This piece joins a guide arm to the bracket of a roller that runs along a steel web, and lets the roller be set 14 mm higher. The arm is a 12 mm square bar, tapped M5 in its end, with its axis 41 mm above the base plate. Taking that axis as datum, the bracket's flat back is 28 mm wide and has two M4 threads 16 mm apart, which lie 29 mm below the axis at the lowest setting. The web pushes on the roller with up to 150 N, 27 mm below the axis and in line with the arm. The piece must stay at least 6 mm above the plate and must not turn on the arm. It works in spatter; 600 are needed a year.

The push from the web tries to bend the plate over the arm's end, and a single M5 screw alone would let it turn. So the plate is milled from 6061-T6 flat bar, 28 mm wide and 5.5 mm thick below its top lip, with a 12.2 mm groove across it, 1.5 mm deep, that fits over the square bar.

That leaves 4 mm at the groove. Its lower edge is 21 mm above the load: 150 × 0.021 = 3.15 N m on a section of 28 × 4² / 6 = 75 mm³, or 42 MPa, which is low for this alloy.

Two 4.5 mm slots give the roller bracket its 14 mm of travel, with the screws' play counted in. The lower edge is 33.5 mm below the arm's axis, 7.5 mm above the base plate, and its corners are rounded by 4 mm. The lip runs along the top. The plate is anodised black.

The model, in CadQuery:

```python
"""Height plate. It is screwed fast to the arm's end; the roller bracket is set in its two slots, by screws from the arm's side.

The origin is on the arm's axis, in the face on which the bracket lies; y is up, and z points along the arm, away from the roller.
"""

import cadquery as cq

CLEAR = {3: 3.4, 4: 4.5, 5: 5.5, 6: 6.6, 10: 10.5}
GUIDE_BAR = 12
GUIDE_Z = 41
GUIDE_SLOT = GUIDE_BAR + 0.2
HEIGHT_W, HEIGHT_T, HEIGHT_WEB, HEIGHT_Z, HEIGHT_LIP, HEIGHT_TRAVEL = 28, 5.5, 4, (7.5, 66), (4, 11.5), 14
FORK_SCREWS = 16
FORK_SCREW_Z = 12

low, top = (z - GUIDE_Z for z in HEIGHT_Z)
lip, lowest, play = top - HEIGHT_LIP[0], FORK_SCREW_Z - GUIDE_Z, (CLEAR[4] - 4) / 2

plate = (
    cq.Workplane("XY", origin=(0, low, 0))
    .box(HEIGHT_W, top - low, HEIGHT_T, centered=(True, False, False))
    .edges("|Z and <Y")
    .fillet(4)
)
hole = cq.Workplane("XY").circle(CLEAR[5] / 2).extrude(HEIGHT_T)
slots = (
    cq.Workplane("XY")
    .pushPoints([(x, lowest + HEIGHT_TRAVEL / 2) for x in (-FORK_SCREWS / 2, FORK_SCREWS / 2)])
    .slot2D(HEIGHT_TRAVEL - 2 * play + CLEAR[4], CLEAR[4], 90)
    .extrude(HEIGHT_T)
)
rim = cq.Workplane("XY", origin=(0, lip, HEIGHT_T)).box(
    HEIGHT_W, top - lip, HEIGHT_LIP[1] - HEIGHT_T, centered=(True, False, False)
)
groove = cq.Workplane("XY", origin=(0, 0, HEIGHT_WEB)).box(
    HEIGHT_W, GUIDE_SLOT, HEIGHT_T - HEIGHT_WEB, centered=(True, True, False)
)

result = plate.cut(hole).cut(slots).union(rim).cut(groove)
```
